We have a massage head whose nose floats on rubber mounts in front of a rigid shell. The ring-shaped gap between them has to be closed against oil, skin and hair, without holding the nose.

All positions are along the head's axis, from the robot's tool face:

- Shell side: a seat 93 mm across from 52 to 63, with small flush screw heads at 56.5 that should be covered.
- Nose side: a seat 93 mm across from 71 to 76, ending at a shoulder 102 mm across.
- In the gap, posts reach 37 mm from the axis.

The nose sinks 2 mm toward the shell at its 100 N limit, and swings 0.33 mm each way at 60 Hz for hours. The mounts give 51 N/mm along the axis and 9 N/mm across; add little to that. The contact face is at 40 °C. The screws underneath are reached at service. Quantity: 300 a year.

Two seats must be gripped, and what joins them must be soft. One silicone moulding does both, and it stands the warmth and the flexing. Some oils swell silicone, so that needs a test.

Each end is a cuff with a 3 mm wall and a 91 mm bore. Stretched 2 mm onto its seat, it holds without glue and peels off for service. The long cuff covers the shell's screws; the short one stops against the nose's shoulder.

Between them the wall thins to about 0.8 mm and folds inward. A straight wall would have to be squeezed when the nose sinks; the fold just bends. On the outside 6 mm stay open between the cuffs, so 2 mm of travel don't close it. The fold's root has a radius of 41.5 mm, 4.5 mm clear of the posts.

Across the axis the fold is sheared as well, and adds about 3 N/mm to the mounts' 9. That is a third, not little: at 0.33 mm of swing, 1 N more reaches the shell. The nose still floats: with its face and motor it weighs 0.44 kg, and on 12 N/mm its own frequency is √(12000 / 0.44) / 2π = 26 Hz, well under 60. To add little, the fold must be thinned from 0.8 to 0.4 mm all along: its stiffness in shear goes with the wall, so it would add about 1.5 N/mm, a sixth. Whether so thin a fold stands the swing and the peeling off without tearing needs a test.

The fold makes a 4 mm step inside, over which the soft part is stretched off the mould's core.

CAD program (FreeCAD, mm):

```python
"""Head sleeve."""

import FreeCAD as App
import Part
from FreeCAD import Vector


def section(*corners):
    """The half section of a round piece, through corners (radius, z)."""
    points = [Vector(radius, 0, z) for radius, z in corners]
    return Part.Face(Part.makePolygon(points + points[:1]))


SLEEVE_D, SLEEVE_SPAN, SLEEVE_THICK, SLEEVE_GRIP, FOLD_ROOT, FOLD_WALL = 97, (52, 76), 2, 1, 83, 0.8
PLATE_FRONT = 63
NOSE_FROM = 71


def sleeve_lines():
    """Inside and outside of the sleeve, from the shell to the nose: two cuffs, and a thin fold between them."""
    (start, end), outside, root = SLEEVE_SPAN, SLEEVE_D / 2, FOLD_ROOT / 2
    inside, low, high, middle = outside - SLEEVE_THICK - SLEEVE_GRIP, PLATE_FRONT + 0.2, NOSE_FROM - 0.2, (PLATE_FRONT + NOSE_FROM) / 2
    return ([(inside, start), (inside, low), (root, middle - 1), (root, middle + 1), (inside, high), (inside, end)],
            [(outside, start), (outside, low + FOLD_WALL), (inside + 0.2, low + FOLD_WALL), (root + FOLD_WALL, middle - 0.5), (root + FOLD_WALL, middle + 0.5),
             (inside + 0.2, high - FOLD_WALL), (outside, high - FOLD_WALL), (outside, end)])


inside, outside = sleeve_lines()
sleeve = section(*outside, *inside[::-1]).revolve(Vector(0, 0, 0), Vector(0, 0, 1), 360)

result = sleeve
Part.show(result)
```
